- Covers three fans in a control cabinet's roof: air must get out, splashing water must not get in.
- Datum: roof face, middle of the fans' curb. The curb is 760 (x) by 190 (y) outside and 20 high.
- Eight M6 standoffs, tops 40.8 up, at x 0 and ±330 with y ±110, and at x ±395 with y 0. They may stand 1.4 out of place. Screw heads and sealing washers are 17 across.
- Filter strips 43 high stand against the curb, and the hood must press them down. The two end strips are 252 long, centred on y 0, and need holding at their tips.
- Airflow 0.083 m³/s; the fans give about 105 Pa, most of it used by filters.
- Removed from outside to change filters.
- Room: x ±436 between lifting eyes, 54 above the roof.
- Yearly need: 300.

Air has to leave all round while splash finds no direct way to the fans. A shallow tray with four skirts does both: 1.52 steel, laser cut, four bends, corners welded and ground, powder coated.

- **Skirt height:** 30. It ends 12.3 above the roof and 7.7 below the curb's top, so level or falling splash meets the curb.
- **Outlet:** the slot under the skirts is 2 × (820 + 250) × 12.3 = 0.026 m². The air passes at 0.083 / 0.026 = 3.2 m/s on average. Turning round the skirts' sharp edges, it fills only about 0.6 of the slot and reaches 5.3 m/s, which costs 0.5 × 1.1 × 5.3² = 15 Pa, a seventh of the fans' 105.
- **Plan size:** 823 × 253 puts the skirts 30 outside the curb. Their inner faces, 250 apart, pinch the 252 end strips by 2.
- **Top:** it rests on the standoffs at 40.8 and squeezes the 43 strips by 2.2, which closes the gap above them.
- **Holes:** 9 for M6 takes up the standoffs' 1.4 error, and the 17 washers still cover them.

The model, in CadQuery:

```python
"""Fan hood; z = 0 is its top face, 42.3 above the roof."""

import cadquery as cq

SKIN_T = 1.52
CORNER_GAP = 0.2
PANEL_R = 2.5  # inside radius of door, panels and hood, air bent on a die of 16


def row(count, pitch, middle=0):
    return [middle + (k - (count - 1) / 2) * pitch for k in range(count)]


def along_x(places):
    return [(x, 0) for x in places]


PANEL_HOLE = 9
HOOD_SKIRT = 30
HOOD_EAVES = 30
CURB_SIZE = (760, 190)
FILTER_T = 10
FILTER_X, FILTER_Y = ((size + FILTER_T) / 2 for size in CURB_SIZE)
HOOD_L, HOOD_W = (round(size + 2 * (HOOD_EAVES + SKIN_T)) for size in CURB_SIZE)
STANDOFF_FLATS = 10
STANDOFF_X, STANDOFF_Y = (middle + (FILTER_T + STANDOFF_FLATS) / 2 for middle in (FILTER_X, FILTER_Y))  # the standoffs keep the filter strips against the curb
HOOD_POSTS = [*((x, y) for x in row(3, 330) for y in row(2, 2 * STANDOFF_Y)), *along_x(row(2, 2 * STANDOFF_X))]


def channel(across, along, depth, t):
    """A sheet along Y with a flange down each side, the flanges reaching into the corners below the bends."""
    bend = PANEL_R + t
    notch = bend + t / 2
    reach = along / 2 - t - CORNER_GAP
    base = cq.Workplane("XY", origin=(0, 0, -depth))
    outside = (
        base.box(across, along - 2 * bend, depth, centered=(True, True, False))
        .edges("|Y and >Z")
        .fillet(bend)
    )
    inside = (
        base.box(across - 2 * t, along - 2 * bend, depth - t, centered=(True, True, False))
        .edges("|Y and >Z")
        .fillet(PANEL_R)
    )
    flanges = base.pushPoints(along_x(row(2, across - t))).rect(t, 2 * reach).extrude(depth - notch)
    return outside.cut(inside).union(flanges)


def tray(length, width, depth, t):
    """A panel with four flanges down from z = 0; in steel its corners are welded and ground."""
    ends = channel(length, width, depth, t)
    sides = channel(width, length, depth, t).rotate((0, 0, 0), (0, 0, 1), 90)
    return ends.union(sides)


result = (
    tray(HOOD_L, HOOD_W, HOOD_SKIRT, SKIN_T)
    .faces(">Z")
    .workplane(origin=(0, 0, 0))
    .pushPoints(HOOD_POSTS)
    .hole(PANEL_HOLE)
)
```
